The shelf uprights in our refrigerator are screwed to a liner wall of 0.8 mm galvanised steel, too thin to hold them by its own thread. Design the piece behind the wall that gives each screw its hold.

- Datum: the screw's axis, at the wall's chamber face.
- The screw is a 3.5 × 13 tapping screw (pitch 1.3 mm). Its head seats 6 mm in front of the datum. The wall has a 2.7 mm pilot hole.
- Behind the wall are 41 mm, later filled with foam, so the piece can't be reached or replaced afterwards.
- The wall's nearest fold is 21 mm from the axis.
- Load: about 70 N down on each screw, with a small outward pull. Shelves are loaded and emptied daily.
- Chamber at 2 to 10 °C.
- 48,000 a year, 16 to a refrigerator.

The wall alone gives the screw 0.8 / 1.3 = 0.6 of a turn. A 2 mm plate behind it brings the threaded depth to 2.8 mm, just over two turns. The screw reaches 7 mm past the wall's face, so it passes right through with 4.2 mm to spare.

The plate is galvanised steel like the wall, so the two can be spot-welded and the plate can't turn or drop into the foam space. It is 24 mm square, which leaves over 10 mm of flat metal on each side of the hole for the welds and stays well inside the 21 mm to the fold. The hole is 3.0 mm, 0.3 mm wider than the wall's pilot: 2.7 mm suits 0.8 mm sheet, but a 3.5 tapping screw in 2 mm steel wants about 3.0 mm. With a core of about 2.6 mm the screw would have to form nearly its full thread in a 2.7 mm hole, and could seize or break off in a plate that can't be replaced. At 3.0 mm it forms just over half the thread's depth. The wall's pilot stays at 2.7 mm.

At 48,000 a year it is pierced and blanked from strip. The corners have a 2 mm radius. Being square with a central hole, it fits any way round.

The part in CadQuery (millimetres):

```python
"""Screw plate. Welded behind the liner wall, so that an upright's screw holds by two threads.

The origin is on the screw's axis, at the plate's foam-side face, 2.8 behind the wall's chamber face; z points to the chamber.
"""

import cadquery as cq

RAIL_T = 2
PILOT = 3.0  # for a 3.5 tapping screw in 2 mm steel; the thinner wall has 2.7

size = (24, 24)
radius = 2
thickness = RAIL_T
places = [(0, 0)]
d = PILOT

result = (
    cq.Workplane("XY")
    .rect(*size)
    .extrude(thickness)
    .edges("|Z")
    .fillet(radius)
    .faces(">Z")
    .workplane(origin=(0, 0, thickness))
    .pushPoints(places)
    .hole(d)
)
```
